On top of a driverless truck a lidar looks all round, inside a protective plate. Two posts hold that plate above the truck's head.

- The plate's underside is 70 mm above the head's top.
- Each post stands 82 mm ahead of the lidar's axis and 45 mm to one side.
- Below is a 1.5 mm sheet, above a 3 mm plate, each with a 4.5 mm hole on the post's axis. Screws come from outside.
- The plate reaches 136 mm back from the posts; a hand may press on its rear edge with 50 N.
- A post may hide at most 8° of the lidar's view.
- Indoors, vibration from travel; 400 a year.

View and bending pull in opposite directions, and a 10 mm round bar satisfies both. Seen from the lidar, √(82² + 45²) = 93.5 mm away, it hides 2 × atan(5 / 93.5) = 6.1°. The hand's push bends each post with 50 N × 136 / 2 = 3.4 N m. With the thread's bore taken off, that is 36 MPa, little for 6061-T6.

The bar is sawn to 70 mm and tapped M4 at both ends, 10 mm deep with some drill depth beyond. The flat ends are the seats for sheet and plate, so there are no shoulders or flanges to turn. Being round, the post needs no alignment when it is screwed on. It is anodised black.

The model, in build123d:

```python
"""Guard pillar."""

import math
from build123d import *

PITCH = {3: 0.5, 4: 0.7, 5: 0.8, 6: 1, 8: 1.25, 10: 1.5, 12: 1.75}
HEAD_Z = (1635, 1783)
GUARD_Z = 1853
PILLAR_D = 10


def sketch_plane(across, at):
    """The plane of a feature that starts at "at", and the way in which that number grows."""
    if isinstance(across, Plane):
        return across.offset(at), across.z_dir
    return {"x": (Plane.YZ.offset(at), (1, 0, 0)), "y": (Plane.XZ.offset(-at), (0, 1, 0)), "z": (Plane.XY.offset(at), (0, 0, 1))}[across]


def boss(across, start, end, centres, d, mode=Mode.ADD):
    plane, way = sketch_plane(across, start)
    with BuildSketch(plane) as sketch:
        with Locations(*centres):
            Circle(d / 2)
    extrude(sketch.sketch, amount=end - start, dir=way, mode=mode)


def holes(across, start, end, centres, d):
    boss(across, start, end, centres, d, Mode.SUBTRACT)


def blind_threads(across, start, end, centres, d):
    """Threads from start to end, with two pitches of tap drill beyond."""
    holes(across, start, end, centres, d)
    holes(across, start, end + math.copysign(2 * PITCH[d], end - start), centres, round(d - PITCH[d], 1))


length = GUARD_Z - HEAD_Z[1]
with BuildPart() as pillar:
    boss("z", 0, length, [(0, 0)], PILLAR_D)
    blind_threads("z", 0, 10, [(0, 0)], 4)
    blind_threads("z", length, length - 10, [(0, 0)], 4)

result = pillar.part
```
